The 20 mm spindle under a disconnector's turning post runs in two flanged bronze bushes, and this part holds both of them in the 4 mm top of a steel channel, through a 34.2 mm hole; 4,500 a year. Measured from the channel's top, the upper bush's flange seats 1 mm above and the lower one's 43 mm below; each bush is 26 mm across, reaches 12 mm in from its seat and has a 32 mm flange, and other openings in the channel begin 23 mm from the axis. The line pulls the post with 200 N, 281 mm above the upper bush's middle, which over 35 mm between bushes puts 1.8 kN on the upper and 1.6 kN on the lower, outdoors at -60 to +40 °C for 25 years, with grease kept between them.

Both bushes must share one axis, so a single sleeve carries them. Its pilot, shoulder and bore are turned in one chucking from S235 bar, which can be welded to the channel.

The 34 mm pilot centres the sleeve in its hole. A 38 mm shoulder seats under the sheet, which sets the height, and is welded there. It leaves 4 mm to the nearest opening for the weld.

The pilot is 5 mm long in a 4 mm sheet. Its end therefore stands 1 mm proud, and the upper flange bears on a turned face instead of on the sheet.

The sleeve is 44 mm long overall, which leaves 20 mm of bore between the bushes for grease. Its wall is 4 mm at the pilot and 6 mm below.

Welding can distort the bore, so it is reamed to 26 H7 afterwards. It is plugged during plating to keep that size, and the end faces are left unpainted.

CAD program (CadQuery, mm):

```python
"""Bearing sleeve, upright, with its lower end at z = 0; the channel's top lies at z = 43."""

import cadquery as cq

EDGE_BREAK = 0.5
FRAME_T = 4
SLEEVE_D, SLEEVE_H = 38, 44
SLEEVE_PILOT_D, SLEEVE_PROUD = 34, 1  # the sleeve's shoulder seats under the channel's top, and is welded there
SLEEVE_PILOT_H = FRAME_T + SLEEVE_PROUD
BUSH_D = 26

sleeve = (
    cq.Workplane("XY")
    .circle(SLEEVE_D / 2)
    .extrude(SLEEVE_H - SLEEVE_PILOT_H)
    .faces(">Z")
    .workplane()
    .circle(SLEEVE_PILOT_D / 2)
    .extrude(SLEEVE_PILOT_H)
    .faces(">Z")
    .workplane()
    .hole(BUSH_D)  # H7, for the two flanged bushes; the room between them is packed with grease
    .faces("<Z or >Z")
    .edges()
    .chamfer(EDGE_BREAK)
)

result = sleeve
```
